Design the shaft that carries one jaw of a sealed air gripper and turns it through 92°. Datum: the shaft's middle, distances to each side.

- A driving lever has two cheeks, from 10 to 18 mm. It must go on at one angle only.
- A crosshead 17 mm wide passes between the cheeks, 10.5 mm from the shaft's axis.
- Bronze bushes, bore 20 mm, from 18.25 to 30.85 mm, with an O-ring in the outer end.
- A thrust washer on each side, bore 20 mm, from 30.85 to 31.85 mm, between bush and hub.
- Split fork hubs from 32 to 43 mm, with a 15 mm square opening.
- An end disc on each side at 43.2 mm, held by one M4 screw.
- It is fitted from one side through a 28 mm hole, before that side's bush.
- Moment 88 N m in normal work, 136 N m at the end of closing, shared by the two hubs.
- Ends exposed to coolant; -10 to 90 °C.

600 a year.

The ends sit in coolant and the journals must be hard, so I use stainless 420: turned from heat-treated bar, milled, then induction hardened and ground on the journals.

The middle is a hexagon of 20.96 across flats, trimmed to 23.6 at the corners; it passes the 28 mm hole. One flat is left round; the lever then fits at one angle only. Between the cheeks a waist of 19 leaves 1 mm to the passing crosshead, and about 0.6 mm at the crosshead's edges, where the waist's 1.5 mm end radii rise.

The journals are 19.93 because pressing the bushes in closes them slightly.

The ends are squares of 14.96 that fill the hubs' openings, so the moment does not depend on friction. At 136 N m each carries 68 N m, and 68,000 / (0.208 × 14.96³) gives about 98 MPa. The square starts at 31.35, just before the hub, with 0.5 mm root radii. Each end is tapped M4, 12 deep.

The part in FreeCAD (millimetres):

```python
"""Shaft. The hexagon takes the lever's moment, the two squares pass it on to the fork. The waist lets the crosshead pass."""

import math
import FreeCAD as App
import Part
from FreeCAD import Vector

FIT = 0.04  # slip fit, taken off the shaft
RUN = 0.07  # off the shafts; pressing the bushes in takes 0.03 of it back
CORE = {3: 2.5, 4: 3.3, 5: 4.2, 8: 6.8, 10: 8.5}
THICK = 63
LEVER_W = 36
LEVER_GAP = 20
SHAFT_D, SHAFT_LEAD = 20, 1
HEX_AF = 21
HEX_D = 23.6
WAIST_D, WAIST_ANGLE, WAIST_R = 19, 60, 1.5
SQUARE, SQUARE_R = 15, 0.5
BUSH_FLANGE = 2
BUSH_SINK = 2.65
BUSH_Y = THICK / 2 - BUSH_SINK + BUSH_FLANGE  # outer face
WASHER_T = 1
SQUARE_Y = BUSH_Y + WASHER_T - SQUARE_R  # root of the square
HUB_Y = 43
SHAFT_Y = HUB_Y + 0.2
DISC_M = 4
DISC_TAP, DISC_DRILL = 12, 15


def seat(d, depth, lead, place, direction):
    """A hole with a chamfered mouth."""
    hole = Part.makeCylinder(d / 2, depth, place, direction)
    return hole.fuse(Part.makeCone(d / 2 + lead, d / 2, lead, place, direction))


def tapped(m, depth, drilled, place, direction):
    hole = seat(m, depth, 0.05 * m, place, direction)
    return hole.fuse(Part.makeCylinder(CORE[m] / 2, drilled, place, direction))


def rod(d, length):
    """A cylinder about the origin, chamfered at both ends."""
    body = Part.makeCylinder(d / 2, length, Vector(0, 0, -length / 2))
    return body.makeChamfer(SHAFT_LEAD, [e for e in body.Edges if isinstance(e.Curve, Part.Circle)])


def keyed_hexagon(af):
    """Five flats; the sixth, toward -x, is left out, so that the shaft enters its lever at one angle only."""
    corner = af / math.sqrt(3)
    points = [(0, -corner), (af / 2, -corner / 2), (af / 2, corner / 2), (0, corner), (-af, 0), (0, -corner)]
    return Part.Face(Part.makePolygon([Vector(x, y, 0) for x, y in points]))


journal = SHAFT_D - RUN
flank = (HEX_D - WAIST_D) / 2 / math.tan(math.radians(WAIST_ANGLE))

hexagon = keyed_hexagon(HEX_AF - FIT).translated(Vector(0, 0, -LEVER_W)).extrude(Vector(0, 0, 2 * LEVER_W))
shaft = rod(HEX_D, LEVER_W).common(hexagon)
shaft = shaft.fuse(rod(journal, 2 * SHAFT_Y)).removeSplitter()

profile = Part.makePolygon([
    Vector(HEX_D / 2, 0, LEVER_GAP / 2),
    Vector(WAIST_D / 2, 0, LEVER_GAP / 2 - flank),
    Vector(WAIST_D / 2, 0, flank - LEVER_GAP / 2),
    Vector(HEX_D / 2, 0, -LEVER_GAP / 2),
    Vector(HEX_D / 2, 0, LEVER_GAP / 2),
])
waist = Part.Face(profile).revolve(Vector(0, 0, 0), Vector(0, 0, 1), 360)
waist = waist.makeFillet(WAIST_R, [e for e in waist.Edges if isinstance(e.Curve, Part.Circle) and abs(e.Curve.Radius - WAIST_D / 2) < 0.005])
shaft = shaft.cut(waist)

block = Part.makeBox(SHAFT_D, 2 * SHAFT_D, SHAFT_D, Vector((SQUARE - FIT) / 2, -SHAFT_D, SQUARE_Y))
root = [e for e in block.Edges if abs(e.CenterOfMass.x - (SQUARE - FIT) / 2) < 0.005 and abs(e.CenterOfMass.z - SQUARE_Y) < 0.005]
block = block.makeFillet(SQUARE_R, root)
blocks = [block, block.mirror(Vector(0, 0, 0), Vector(0, 0, 1))]
for angle in (0, 90, 180, 270):
    for b in blocks:
        shaft = shaft.cut(b.rotated(Vector(0, 0, 0), Vector(0, 0, 1), angle))

for side in (1, -1):
    shaft = shaft.cut(tapped(DISC_M, DISC_TAP, DISC_DRILL, Vector(0, 0, side * SHAFT_Y), Vector(0, 0, -side)))

result = shaft.removeSplitter()
Part.show(result)
```
